This plate closes the top of a small desktop robot's body and carries the servo that turns its head. Measure from the plate's middle, x across and y to the rear. Side walls 3 mm thick have inner faces at x ±36, slots for 8 mm tabs at y ±18, and an M3 × 12 screw from outside at y 0. Front and rear walls, also 3 mm thick, each push one 12 mm tab up through the plate at y ±29.5. The servo's case, 12.2 × 22.8 mm and long in y, stands up through it at y 1.3. The servo's ears press on the underside, held by a clamp on two M3 screws 36 mm apart. Two flat leads must be tied down at x 0, about 5 mm behind the side walls' rear edge at y 34. A hand puts 50 N on the head. Pupils dismantle it without glue; 1,500 a year.

Everything here is an outline or a hole in one plane, so I laser-cut it from 3 mm birch plywood. The plate is 72 × 68 mm with two tabs a side. Between the tabs a T-slot holds an M3 nut 4 mm in from the edge, so a screw through the wall draws the joint tight and comes out again.

The servo's window is 12.7 × 23.3 mm, a quarter of a millimetre clear all round, which leaves the ears wood to press on. Across the middle, window, screw holes and wall slots leave 68 − 23.3 − 6.8 − 6.5 = 31.4 mm. With 50 N on a 72 mm span that gives 900 / 47 = 19 MPa. Three-ply birch bears about 60 MPa along its face grain but only about 10 MPa across it, so the plate must be cut with its face grain in x, from side wall to side wall. A lean further forward is to be tested.

At the rear a lug 20 mm wide reaches 10 mm out. Its two 3.5 mm square holes leave a 6.5 mm web for the cable tie.

The part in build123d (millimetres):

```python
"""Body top."""

from build123d import *

PLY = 3  # birch plywood
PLAY = 0.25  # a slot is this much larger than its tab: it takes a sheet 8% thick
RIM = 3  # walls stand this far past the plates that they hold
CORNER = 2  # corners that hands meet
LEAD_IN = 0.5  # chamfer on each tab
TAB = 8  # tabs into the side walls
PANEL_TAB = 12  # tabs of body front and rear
BOLT_HOLE = 3.4  # clearance for M3
T_LENGTH, T_WIDTH = 10.5, 3.2  # a T-slot's channel
T_NUT_AT = 4  # from a plate's edge to the face that its nut bears on
NUT_AF, NUT_H = 5.5, 2.4  # ISO 4032 M3
T_POCKET = (NUT_H + PLAY, NUT_AF + PLAY)
GRID, GRID_HOLE = 10, 3.5  # square holes that take M3
BODY_W = 78
BODY_D = 68
BODY_Y = 4  # its middle, behind the pan axis
BODY_INNER = BODY_W - 2 * PLY
PANEL_Y = BODY_D / 2 - RIM - PLY / 2  # front and rear, from the middle
BODY_TAB_PITCH = 36
LUG, LUG_TIE = (20, 10), 5  # on the top's rear edge, and its two holes behind that edge: the head's leads are tied down here
SERVO_L, SERVO_W = 22.8, 12.2
SERVO_OFFSET = 5.3  # from the output to the middle of the case
SERVO_PLAY = 0.5  # windows are this much larger than the case
SERVO_BOLT_PITCH = 36


def tabs(places, width, rotation=0):
    """Tabs through a wall, each centred on that wall's inner face, with lead-in corners."""
    x, y = PLY, width / 2
    corners = [(x, y - LEAD_IN), (x - LEAD_IN, y), (LEAD_IN - x, y), (-x, y - LEAD_IN)]
    with places:
        Polygon(*corners, *[(-u, -v) for u, v in corners], align=None, rotation=rotation)


def slots(places, width, rotation=0):
    """Slots for such tabs, lying along x."""
    with places:
        Rectangle(width + PLAY, PLY + PLAY, rotation=rotation, mode=Mode.SUBTRACT)


def t_slots(width):
    """A screw channel and a nut pocket in the middle of a plate's left and right edge."""
    with GridLocations(width - T_LENGTH, 0, 2, 1):
        Rectangle(T_LENGTH, T_WIDTH, mode=Mode.SUBTRACT)
    with GridLocations(width - 2 * T_NUT_AT - T_POCKET[0], 0, 2, 1):
        Rectangle(*T_POCKET, mode=Mode.SUBTRACT)


def holes(places, d):
    with places:
        Circle(d / 2, mode=Mode.SUBTRACT)


def grid(columns, rows, y=0):
    with Locations((0, y)), GridLocations(GRID, GRID, columns, rows):
        Rectangle(GRID_HOLE, GRID_HOLE, mode=Mode.SUBTRACT)


def body_plate_outline():
    """Floor and top: tabs and T-slots to the sides, slots for front and rear."""
    Rectangle(BODY_INNER, BODY_D)
    tabs(GridLocations(BODY_INNER, BODY_TAB_PITCH, 2, 2), TAB)
    t_slots(BODY_INNER)
    slots(GridLocations(0, 2 * PANEL_Y, 1, 2), PANEL_TAB)


def servo_window(y):
    """The window for the servo's case, and the two screws of its plate."""
    with Locations((0, y)):
        Rectangle(SERVO_W + SERVO_PLAY, SERVO_L + SERVO_PLAY, mode=Mode.SUBTRACT)
        holes(GridLocations(0, SERVO_BOLT_PITCH, 1, 2), BOLT_HOLE)


with BuildPart() as top:
    with BuildSketch():
        body_plate_outline()
        servo_window(SERVO_OFFSET - BODY_Y)
        with Locations((0, (BODY_D + LUG[1] - CORNER) / 2)):
            RectangleRounded(LUG[0], LUG[1] + CORNER, CORNER)
        grid(2, 1, y=BODY_D / 2 + LUG_TIE)
    extrude(amount=PLY)

result = top.part
```
